One washer is wanted for two places in a precision strut. In both, an M5 countersunk screw pulls it down with about 4,000 N.

- Place one: it clamps the inner ring of an angular contact bearing, bore 10 mm, to a spindle that ends just short of the ring's face. The inner ring measures 15 mm outside; nothing may touch the outer ring. The washer lies in an 18 mm hole, with 4 mm of height before other parts swing past.
- Place two: it closes an 8 mm bore in a rounded lug, 16 mm across. It bears on the lug's face and on a ground shim, 5.3 mm inside and 7.8 mm outside, that lies flush with that face.
- The screw's head is 11.2 mm across and may not stand proud.
- High vacuum, 0 to 75 °C.
- Six and twelve to a product: 360 a year.

The outside has to lap a 10 mm bearing bore, stay inside a 15 mm ring and a 16 mm lug, and surround an 11.2 mm screw head. 13 mm does all of it.

Thickness comes from the countersink. From 11.2 mm down to the 5.5 mm hole it is 2.85 mm deep; at 3.5 mm a short cylindrical land remains below it, and the head sits flush. That keeps the washer within the 4 mm of height.

On the bearing, the contact ring after chamfers is about 32 mm², so 4,000 N press with about 120 MPa. On the shim it is 24 mm² and 167 MPa. Stainless 303 yields near 240 MPa, and it turns quickly. The washer is turned, parted off, countersunk and passivated. The 0.3 mm chamfers are kept small because every tenth comes off the contact ring.

CAD program (build123d, mm):

```python
"""Swivel washer."""

from math import hypot
from build123d import *

CLEAR = {2: 2.3, 2.5: 2.9, 3: 3.4, 4: 4.5, 5: 5.5, 8: 9}  # clearance holes
SUNK = 2.24  # ISO 10642 head, in diameters
EDGE = 0.5
SMALL_EDGE = 0.3
DOWN = (Align.CENTER, Align.CENTER, Align.MAX)
SWIVEL_SCREW = 5
SWIVEL_WASHER = (13, 3.5)


def drill(d, depth):
    Cylinder(d / 2, depth, align=DOWN, mode=Mode.SUBTRACT)


def countersink(d, depth):
    drill(CLEAR[d], depth)
    Cone(CLEAR[d] / 2, SUNK * d / 2, (SUNK * d - CLEAR[d]) / 2, align=DOWN, mode=Mode.SUBTRACT)


def contour(steps, edge=EDGE, inside=False, z=0):
    """(r, z) along (diameter, length) steps, with every outer corner chamfered."""
    way, points = -1 if inside else 1, []
    for i, (d, length) in enumerate(steps):
        before, after = (min(edge, way * (d - steps[k][0]) / 2) if 0 <= k < len(steps) else edge for k in (i - 1, i + 1))
        points += [(d / 2 - way * before, z), (d / 2, z + before)] if before > 0 else [(d / 2, z)]
        z += length
        points += [(d / 2, z - after), (d / 2 - way * after, z)] if after > 0 else [(d / 2, z)]
    return [p for p, q in zip(points, [None] + points) if q is None or hypot(p[0] - q[0], p[1] - q[1]) > 1e-6]


def spin(outer, inner=None):
    """Revolves the section between two contours about Z."""
    inner = inner or [(0, outer[0][1]), (0, outer[-1][1])]
    with BuildSketch(Plane.XZ) as section:
        Polygon(*outer, *inner[::-1], align=None)
    revolve(section.sketch, Axis.Z)


def lathe(outside, inside=None, edge=EDGE, z=0):
    spin(contour(outside, edge, z=z), inside and contour(inside, edge, True, z))


size = SWIVEL_WASHER
edge = SMALL_EDGE
screw = SWIVEL_SCREW

with BuildPart() as washer:
    lathe([size], edge=edge)
    with Locations((0, 0, size[1])):
        countersink(screw, size[1])

result = washer.part
```
